- Foot wheel under each corner of a bench-top balance: 4 per balance, 16,000 a year. The front two are turned by motors, the rear two by fingertips.
- Heights are above the bench at the nominal setting. The base's underside is at 10 mm; its side wall is 13.9 mm outward from the foot's axis.
- Spindle: 8 mm knurled end, from 3 to 7 mm high, pressed in at a set angle. One turn moves the foot 1 mm.
- A self-adhesive pad, 14 mm across and 2 mm thick, goes underneath.
- Front feet rise 2.5 mm. There a 3 mm pin, 8 mm from the axis and hanging 1.25 mm below the base, must stop them sideways; one turn earlier they must pass under it.
- Rear feet rise 3 mm, until they meet the base.
- Load: someone leans 300 N on the pan of the 61 N balance. Set evenly, a rear foot takes up to 361 × 143 / 237 / 2 = 109 N.
- Torque: 52 N mm from the motor, about 30 by hand.
- Spills and 70% ethanol reach it.

Fingers must reach the rear feet under the base, so the wheel is 32 mm across and stands about 2 mm out past the side wall. Thirty grooves give grip: 30 N mm at a 16 mm radius is 1.9 N at the fingertip.

I mould it in glass-filled PA6, which is stiff enough to hold a pressed, knurled spindle in a hub with a 2 mm wall. The spindle's end stands on the bore's floor, so the 109 N goes straight down into the pad and does not load the press fit.

A ring 2.5 mm deep is cored from above. It avoids a thick section that would sink, and it takes in the base's pin; on a solid top the pin would land after 1.75 mm. A 2 mm rib across the ring is the stop. At full height it overlaps the pin by 0.75 mm, and one turn earlier it passes 0.25 mm below. A front foot therefore stops sideways, with 0.5 mm left to the base, and cannot jam against it.

The part in build123d (millimetres):

```python
"""Foot."""

from build123d import *

FOOT_D = 32
SOLE_T = 2
FOOT_TOP = 7
SPINDLE_D = 8
SPINDLE_Z = 3
DOG_W = 2
UP = (Align.CENTER, Align.CENTER, Align.MIN)

with BuildPart() as foot:
    with BuildSketch(Plane.XY.offset(SOLE_T)):
        Circle(FOOT_D / 2)
        with PolarLocations(FOOT_D / 2 + 0.4, 30):
            Circle(1, mode=Mode.SUBTRACT)
    extrude(amount=3)
    with Locations((0, 0, SOLE_T + 3)):
        Cone(FOOT_D / 2 - 1, FOOT_D / 2 - 2.5, FOOT_TOP - SOLE_T - 3, align=UP)
    with BuildSketch(Plane.XY.offset(FOOT_TOP)):  # cored from above, but for the dog
        Circle(FOOT_D / 2 - 4.5)
        Circle(SPINDLE_D / 2 + 2, mode=Mode.SUBTRACT)
        Rectangle(DOG_W, FOOT_D, align=(Align.CENTER, Align.MIN), mode=Mode.SUBTRACT)
    extrude(amount=SOLE_T + 2.5 - FOOT_TOP, taper=3, mode=Mode.SUBTRACT)
    with Locations((0, 0, FOOT_TOP)):
        Hole(SPINDLE_D / 2 - 0.03, FOOT_TOP - SPINDLE_Z)

result = foot.part
```
